This is the moving half of a drone arm's folding hinge; 800 a year. Measure outward along the arm from the upright hinge axis, which stands 16 mm beside the arm's axis, on the side it folds toward.

The fork's mouth is 56 mm high, and its closed side lies 24.5 mm beyond the arm's axis. A 12 mm pin runs in two bushes of 15 mm outside diameter and 15 mm length, with 24 mm flanges 0.95 mm thick above and below you. From 62 to 94 mm out, a clamp closes on a 68 mm round. The arm tube, 60 mm outside and 55 mm inside, starts at 111 mm. A ball-lock pin of 8 mm enters from above, 18 mm out; it ends 8 mm above the arm's axis, and its balls spread to 9.4 mm at 14.7 mm above it.

Four 7.5 mm leads and a thin one pass beside the hinge, their middles 13 to 20 mm beyond the arm's axis, and on into the tube. Full thrust is 1.27 kN upward, 684 mm out. The arm folds by 128 degrees, outdoors.

Thrust brings 870 N m. Between hinge and clamp, 78 mm apart, that becomes 11 kN, so I choose 7075-T6. Collar, spigot and bore share one axis and are turned together; the knuckle is then milled from the same blank.

The knuckle is 54 mm high, which with both flanges leaves 0.1 mm of play in the fork. Its radius is 20 mm, so it stops 4 mm beyond the arm's axis and leaves the rest of the mouth to the leads. They enter a 46 mm bore that runs out through the spigot. Each fold drags the leads over both ends of this bore, and sharp edges there, one of only 58 degrees, would chafe them through. So the lip between the knuckle's side and the bore's floor, over which the leads bend, is cut back level with that side and rounded to 2 mm, and the edge inside the spigot's end is rounded to 1 mm. Opposite that lip the bore's wall is only 1 mm thick and the fold draws the leads away from it, so the rest of the rim there is only deburred by hand, to 0.3 mm. The spigot is 54.8 mm across and 80 mm long, for a bond 0.1 mm thick in the tube. A tapped M5 hole underneath takes a screw that sets the tube's roll while the bond cures.

The lock pin's hole is 8.1 mm wide and 20 mm deep, with a 10 mm groove where the balls come free. On the side toward which the arm folds, pockets 8 mm deep leave a cross of 4 mm ribs.

CAD program (CadQuery, mm):

```python
"""Hinge tongue. x runs outward from the aircraft's centre, y = z = 0 is the arm's axis, and z is up.

The brief's datum, the hinge axis, stands at x = 584, y = 16; the arm folds toward +y.
"""

import math
import cadquery as cq


def sin(degrees):
    return math.sin(math.radians(degrees))


def cos(degrees):
    return math.cos(math.radians(degrees))


def tan(degrees):
    return math.tan(math.radians(degrees))


DRILL_POINT = 140
BOTH = (-1, 1)
TUBE_BORE = 55
GLUE = 0.2
FORK_X = 470
TONGUE_KEY_X = 735
FOLD_X = 584
FOLD_Y = 16
FORK_FLAT = 41
MOUTH_Y = -24.5
CABLE_BORE = 46
COLLAR_R, COLLAR_X, ARM_X, SPIGOT_L = 34, 642, 695, 80
KNUCKLE_R, TONGUE_H, TONGUE_BLANK_R, TONGUE_BORE_X = 20, 54, 45, 610
LIP_R, SPIGOT_EDGE_R = 2, 1  # the leads slide over these two edges of the bore; the rest of its rim is deburred by hand to 0.3
RIB_X, RIB_L, RIB_H, RIB_T, RIB_DEPTH = 612, 44, 46, 4, 8  # the cross of ribs on the tongue's open side
BUSH_D = 15
LOCK_R = 18
LOCK_DEPTH = 20
RING_PIN_D = 8
RING_PIN_GRIP = 25
LOCK_GROOVE_D, LOCK_GROOVE_H, LOCK_GROOVE_Z = 10, 4, FORK_FLAT - RING_PIN_GRIP

TONGUE_PROFILE = [
    (FOLD_X - KNUCKLE_R - 1, 0), (FOLD_X - KNUCKLE_R - 1, TONGUE_BLANK_R), (COLLAR_X - 14, TONGUE_BLANK_R), (COLLAR_X - 2, COLLAR_R), (ARM_X - 3, COLLAR_R),
    (ARM_X, COLLAR_R - 3),
    (ARM_X, (TUBE_BORE - GLUE) / 2), (ARM_X + SPIGOT_L - 1, (TUBE_BORE - GLUE) / 2), (ARM_X + SPIGOT_L, (TUBE_BORE - GLUE) / 2 - 1),
    (ARM_X + SPIGOT_L, CABLE_BORE / 2), (TONGUE_BORE_X, CABLE_BORE / 2), (TONGUE_BORE_X, 0),
]
RIB_SLANT = math.degrees(math.atan2(RIB_H, RIB_L))
RIB_POCKETS = [
    *[[(RIB_X + a * RIB_T / 2 / sin(RIB_SLANT), 0), *[(RIB_X + a * RIB_L / 2, b * (RIB_H / 2 - RIB_T / 2 / cos(RIB_SLANT))) for b in BOTH]] for a in BOTH],
    *[[(RIB_X, a * RIB_T / 2 / cos(RIB_SLANT)), *[(RIB_X + b * (RIB_L / 2 - RIB_T / 2 / sin(RIB_SLANT)), a * RIB_H / 2) for b in BOTH]] for a in BOTH],
]

side = FOLD_Y + KNUCKLE_R
plan = (
    cq.Workplane("XY")
    .moveTo(FOLD_X, side)
    .threePointArc((FOLD_X - KNUCKLE_R, FOLD_Y), (FOLD_X, FOLD_Y - KNUCKLE_R))
    .lineTo(TONGUE_BORE_X + 1, FOLD_Y - KNUCKLE_R)
    .lineTo(TONGUE_BORE_X + 10, MOUTH_Y + 0.5)
    .lineTo(COLLAR_X + 13, MOUTH_Y + 0.5)
    .lineTo(COLLAR_X + 13, -60)
    .lineTo(ARM_X + SPIGOT_L, -60)
    .lineTo(ARM_X + SPIGOT_L, side)
    .close()
    .extrude(60, both=True)
)
for x, y, r in [
    (TONGUE_BORE_X + 1, FOLD_Y - KNUCKLE_R, 9),
    (TONGUE_BORE_X + 10, MOUTH_Y + 0.5, 4),
    (COLLAR_X + 13, MOUTH_Y + 0.5, 8.5),
]:
    plan = plan.edges("|Z").edges(cq.selectors.NearestToPointSelector((x, y, 0))).fillet(r)

lip_x, lip_y = TONGUE_BORE_X + 0.02, FOLD_Y - KNUCKLE_R - 0.02  # a hair outside the faces, so that the round crosses them cleanly
knuckle_side = (
    cq.Workplane("XY")
    .polyline([(FOLD_X, lip_y), (lip_x, lip_y), (lip_x, CABLE_BORE), (FOLD_X, CABLE_BORE)])
    .close()
    .extrude(60, both=True)
    .edges("|Z")
    .edges(cq.selectors.NearestToPointSelector((lip_x, lip_y, 0)))
    .fillet(LIP_R)
)
# what is taken off between the knuckle's side and the bore's floor
lip = cq.Workplane("YZ", origin=(TONGUE_BORE_X - 5, 0, 0)).circle(CABLE_BORE / 2).extrude(5).cut(knuckle_side)

tongue = (
    cq.Workplane("XY")
    .polyline(TONGUE_PROFILE)
    .close()
    .revolve(360, (0, 0, 0), (1, 0, 0))
    .faces(">X")
    .edges(cq.selectors.RadiusNthSelector(0))
    .fillet(SPIGOT_EDGE_R)
    .intersect(plan)
)
for a in BOTH:
    tongue = tongue.cut(
        cq.Workplane("XY")
        .box(COLLAR_X - FORK_X, 120, 60 - TONGUE_H / 2)
        .translate(((FORK_X + COLLAR_X) / 2, 0, a * (60 + TONGUE_H / 2) / 2))
    )
for pocket in RIB_POCKETS:
    tongue = tongue.cut(
        cq.Workplane("XZ", origin=(0, side, 0)).polyline(pocket).close().extrude(RIB_DEPTH).edges("|Y").fillet(2.2)
    )
tongue = tongue.cut(lip)

bush_hole = cq.Workplane("XY", origin=(FOLD_X, FOLD_Y, -TONGUE_H / 2)).circle(BUSH_D / 2).extrude(TONGUE_H)

# the lock pin's blind hole ends in the drill's point and has a groove for the ring
lock_r = (RING_PIN_D + 0.1) / 2
lock_floor = TONGUE_H / 2 - LOCK_DEPTH
lock_hole = (
    cq.Workplane("XZ", origin=(FOLD_X + LOCK_R, FOLD_Y, 0))
    .polyline([
        (0, TONGUE_H / 2),
        (lock_r, TONGUE_H / 2),
        (lock_r, LOCK_GROOVE_Z),
        (LOCK_GROOVE_D / 2, LOCK_GROOVE_Z),
        (LOCK_GROOVE_D / 2, LOCK_GROOVE_Z - LOCK_GROOVE_H),
        (lock_r, LOCK_GROOVE_Z - LOCK_GROOVE_H),
        (lock_r, lock_floor),
        (0, lock_floor - lock_r / tan(DRILL_POINT / 2)),
    ])
    .close()
    .revolve(360, (0, 0, 0), (0, 1, 0))
)

key_hole = (
    cq.Workplane("XY", origin=(TONGUE_KEY_X, 0, -TUBE_BORE / 2))
    .circle(5 / 2)
    .extrude((TUBE_BORE - CABLE_BORE) / 2 + 1)
)

result = tongue.cut(bush_hole).cut(lock_hole).cut(key_hole)
```
